In a drone's motor two sealed 6002 bearings, 15 × 32 × 9 mm, sit in one 32.02 mm bore with 13 mm between them, and this part passes the propeller's thrust of up to 371 N from the lower outer ring to the upper one. The outer rings' faces begin at 26.6 mm diameter, with the seals inside that; a second spacer, 19.5 mm across, turns with the shaft in the middle at up to 3,400 rpm and is also 13 mm long. The yearly need is 400.

The thrust has to go from outer ring to outer ring without touching seals or the turning spacer, so a plain ring is enough. It is turned from 6061 tube and faced to 13 mm, like the inner spacer: a difference between the two would load the balls against each other.

The outside is 31.9 mm, which slides into the 32.02 mm bore. The inside is 27.5 mm: outside the seals, and 4 mm clear of the spinning spacer all round.

Inside its 0.3 mm edge breaks the end face has about 149 mm², so 371 N presses with 2.5 MPa. Aluminium bears that easily, and steel would only add mass.

The part in CadQuery (millimetres):

```python
"""Bearing spacer."""

import cadquery as cq

LEAD_IN = 0.5
BEARING_OD = 32
BEARING_W = 9
BEARING_Z, BEARING_LIP = (6, 28), 27.5


def ring_profile(bore, outside, length, edge=LEAD_IN):
    a, b = bore / 2, outside / 2
    return [(a + edge, 0), (b - edge, 0), (b, edge), (b, length - edge), (b - edge, length), (a + edge, length), (a, length - edge), (a, edge)]


SPACER_L = BEARING_Z[1] - BEARING_Z[0] - BEARING_W
profile = ring_profile(BEARING_LIP, BEARING_OD - 0.1, SPACER_L, 0.3)

result = cq.Workplane("XZ").polyline(profile).close().revolve(360, (0, 0), (0, 1))
```
